- Front ring of a small drone camera: carries the clear lens cover and closes the front of a two-part housing.
- Datum: the camera's pivot; z runs forward along the view.
- Housing: 17.6 wide, narrowing to a front face 17.0 across at z 8.4. A split tube stands on it, 15.26 outside and 13.06 inside, ending at z 9.9 beside the split and 9.4 at top and bottom.
- Lens barrel: 6.6 diameter to z 8.7, with a glass dome, 2.9 across at its foot, to z 9.3. The view must stay clear to 35° off axis.
- Cover disc: 14.7 diameter, 0.5 thick.
- Load: when the camera points straight down, the ring's flank rests on the airframe at z 9.5 with up to 24 N.
- 200,000 needed a year.

Everything here is round about the view, so the ring is a body of revolution in ABS that the mould pulls straight along its axis.

The outside continues the housing at 17.6 mm. A groove takes the split tube with 0.1 mm clearance on the radius, so the ring holds the two halves together, and glue has a surface to work on. The 24 N acts just past the tube's end, on the 1.07 mm outer wall.

The front ends at z 11.5. The cover disc lies in a 15.1 mm recess, 0.1 mm below the rim, so that the rim meets the floor or a finger first. A step at 11.6 mm supports its edge.

Inside, a short sleeve surrounds the barrel and hides the housing. Ahead of it a funnel opens from 4.6 to 8.8 mm; at its neck, 0.9 mm past the dome's foot, a 35° view is 4.2 mm wide.

The part in build123d (millimetres):

```python
"""Lens bezel."""

from functools import cache
from build123d import *

LENGTH = 113
PIVOT_Y = 45
CAMERA_R = 8.8
CAMERA_FRONT = 8.4
SPIGOT_R = 7.63
LENS_FRONT = LENGTH / 2 - PIVOT_Y
GLASS_T = 0.5
GLASS_SEAT = 15.1
BARREL_D = 6.6
BARREL_END = 8.7
PLAY = 0.1


@cache
def make_lens_bezel():
    """A smooth ring. Its axis is z, from the camera's pivot."""
    back, seat, grip, sleeve = CAMERA_FRONT + 0.05, LENS_FRONT - GLASS_T - 0.1, SPIGOT_R + PLAY, BARREL_D / 2 + 2 * PLAY
    with BuildPart() as bezel:
        with BuildSketch(Plane.XZ):
            Polygon((CAMERA_R, back), (CAMERA_R - 0.03, LENS_FRONT - 0.5), (CAMERA_R - 0.35, LENS_FRONT), (GLASS_SEAT / 2, LENS_FRONT), (GLASS_SEAT / 2, seat),
                    (5.8, seat), (5.7, seat - 0.5), (4.4, seat - 0.6), (2.3, BARREL_END + 0.9), (2.2, BARREL_END + PLAY), (sleeve, BARREL_END + PLAY), (sleeve, back), (sleeve + 0.9, back),
                    (sleeve + 0.95, seat - 1.6), (6.3, seat - 1.4), (6.4, seat - 0.95), (grip, seat - 0.95), (grip, back + 0.4), (grip + 0.15, back), align=None)
        revolve(axis=Axis.Z)
    return bezel.part


result = make_lens_bezel()
```
